- Job: carry six insulated wires, each about 1.1 mm thick, between two sealed aluminium housings that are bolted face to face. It also keeps water out of the joint and lines up the two housings.
- Datum: the joint face, on the axis of the bores.
- Both housings: bore 7 mm, 5.2 mm deep, with a 30° lead-in cone.
- First housing beyond that: 5.8 mm bore to 8.7 mm depth, then 4.5 mm.
- Second housing beyond that: 5.8 mm bore through to its room, which starts 8 mm from the joint. The wires turn upward there and must not rub on the metal edge.
- Water outside the joint: 0.3 MPa, 0 to 50 °C.
- O-rings of 5.5 mm bore and 1 mm cord are in stock.
- Needed: 60 a year.

The tube has to seal twice, once in each housing, so it carries one O-ring on either side of the joint. I turn it from acetal, which doesn't corrode and is kind to wire insulation.

The middle is 6.94 mm across and 10 mm long. That leaves 0.06 mm of play in the 7 mm bores, close enough to line up the housings. Two grooves, 5.5 mm at the bottom and 1.4 mm wide, sit 2.5 mm either side of the joint. The gap there is 0.75 mm, so the 1 mm cord is squeezed by 25%.

Six 1.1 mm wires bundle to about 3.3 mm and pass the 4 mm bore. Under the grooves 0.75 mm of wall remains.

The ends step down to 5.6 mm and reach 8.4 mm from the joint when the tube is centred, 0.4 mm past the second housing's wall. But the 10 mm middle has 10.4 mm of bore to slide in. Pushed home in the first housing, a tube with 3.2 mm ends would end flush with that wall, and the wires could rub on the metal edge. So each end is 3.4 mm long (`LINER_L`). The tube always stands at least 0.2 mm past the wall, so the wires bend over plastic, and its other end still clears the step at 8.7 mm by 0.1 mm. Both ends are alike, and the tube can't go in the wrong way round.

The model, in CadQuery:

```python
"""Wire tube. Leads the wires from the first housing to the second, lines the second's wall, and locates the one on the other."""

import cadquery as cq

WIRE_BORE = 4
TUBE_D = 7
TUBE_L = 10
LINER_D = 5.6
LINER_L = 3.4  # stands past the second housing's wall even when the tube is pushed home in the first
EDGE = 0.3

body_d = TUBE_D - 0.06
end = TUBE_L / 2 + LINER_L
shoulder_edge = min(EDGE, 0.4 * (body_d - LINER_D) / 2)

liner = cq.Workplane("XY").cylinder(2 * end, LINER_D / 2)
tube = (
    cq.Workplane("XY")
    .cylinder(TUBE_L, body_d / 2)
    .faces("<Z or >Z").edges().chamfer(shoulder_edge)
    .union(liner)
    .cut(cq.Workplane("XY").cylinder(2 * end, WIRE_BORE / 2))
    .faces("<Z or >Z").edges().chamfer(EDGE)
)

for z in (-TUBE_L / 4, TUBE_L / 4):
    groove = (
        cq.Workplane("XY", origin=(0, 0, z - 0.7))
        .circle(TUBE_D / 2)
        .circle((TUBE_D - 1.5) / 2)
        .extrude(1.4)
    )
    tube = tube.cut(groove)

result = tube
```
